This is the fixed post at the back of a hand-fed boring machine, and the feed lever swings on it. Take the top of the steel base as zero height and the post's rear face as zero depth. Two lever arms pivot on M6 screws 251 mm up and 39 mm forward, one against each outer side face; those faces are 164 mm apart. A 10 mm thick bridge plate, 144 mm wide and 60 mm deep, fits between those faces. It is held from behind by two M5 screws 45 mm either side of centre, 263 mm up, and its height can vary by 1 mm either way from machine to machine. The earth wire ends on this bridge, which earths the post and base through bare metal where it lies against the inside of the rear wall. Guide blocks 140 mm wide overall travel inside the post, joined to a slide in front of it. An M4 screw for a cord clip goes in from behind, 10 mm left of centre and 243 mm up. Each pivot is pulled up with 600 N and forward with 170 N. We need 400 a year for dusty workshops.

The blocks run inside and the slide sits in front, so the post has to be open at the front. A channel does that, and its two flanges carry the pivots without added brackets.

I laser-cut it from 4 mm S235 sheet, fold it, weld it to the base and powder coat it with the threads masked. A strip 14 mm high, centred 263 mm up, is masked too, right across the inside of the rear wall. It is higher than the bridge with its 1 mm of play each way, so the bridge meets bare steel for the earth and doesn't stand on the coat. At 400 a year this needs no dedicated mould.

The channel is 164 mm wide, 64 mm deep and 272 mm high. That leaves 25 mm of flange in front of each pivot and 21 mm above it. The forward pull bends a flange at its foot: 170 N × 251 mm / 2,731 mm³ = 16 MPa, even if the rear wall gives no help.

The bridge's screws pass through upright slots 5.5 mm wide and 7.5 mm long, which provide the 1 mm of adjustment each way. The pivot and clip holes are for M6 and M4 threads. The flanges' top front corners are rounded to 3 mm.

CAD program (CadQuery, mm):

```python
"""Upright. Origin: at the foot of its back."""

import cadquery as cq

SIDES = (-1, 1)
CLEAR = {4: 4.5, 5: 5.5, 6: 6.6, 8: 9}  # clearance holes
M4 = 2
M6 = 3
SHEET = 4
BASE_H = 32
UPRIGHT_W, UPRIGHT_D, UPRIGHT_Y, UPRIGHT_Z = 164, 64, 327, 304
CARRIAGE_Z = 194
CORNER_R = 3
BLOCK_L = 85
COLUMN_X = 45
BUFFER_H = 8
BLOCK_WASHER = 3
BRIDGE_T = 10
BRIDGE_PLAY = 2
BRIDGE_Z = CARRIAGE_Z + BLOCK_L + BLOCK_WASHER + BUFFER_H
PIVOT_Y = 288
PIVOT_Z = 283
CORD_CLIP_X = -10
CORD_CLIP_Z = 275


def channel(width, depth, t, height):
    """A folded channel: its back on y = 0, its legs toward -y."""
    outer = (
        cq.Workplane("XY")
        .center(0, -depth / 2)
        .rect(width, depth)
        .extrude(height)
        .edges("|Z and >Y")
        .fillet(2 * t)
    )
    inner = (
        cq.Workplane("XY")
        .center(0, -(depth + t) / 2)
        .rect(width - 2 * t, depth - t)
        .extrude(height)
        .edges("|Z and >Y")
        .fillet(t)
    )
    return outer.cut(inner)


pivot_hole = (
    cq.Workplane("YZ", origin=(0, PIVOT_Y - UPRIGHT_Y, PIVOT_Z - BASE_H))
    .circle(M6)
    .extrude(UPRIGHT_W, both=True)
)
bridge_slots = (
    cq.Workplane("XZ")
    .pushPoints([(s * COLUMN_X, BRIDGE_Z + BRIDGE_T / 2 - BASE_H) for s in SIDES])
    .slot2D(BRIDGE_PLAY + CLEAR[5], CLEAR[5], 90)
    .extrude(SHEET)
)
cord_clip_hole = (
    cq.Workplane("XZ")
    .center(CORD_CLIP_X, CORD_CLIP_Z - BASE_H)
    .circle(M4)
    .extrude(SHEET)
)

result = (
    channel(UPRIGHT_W, UPRIGHT_D, SHEET, UPRIGHT_Z - BASE_H)
    .edges("|X")
    .edges(">Z")
    .edges("<Y")
    .fillet(CORNER_R)
    .cut(pivot_hole)
    .cut(bridge_slots)
    .cut(cord_clip_hole)
)
```
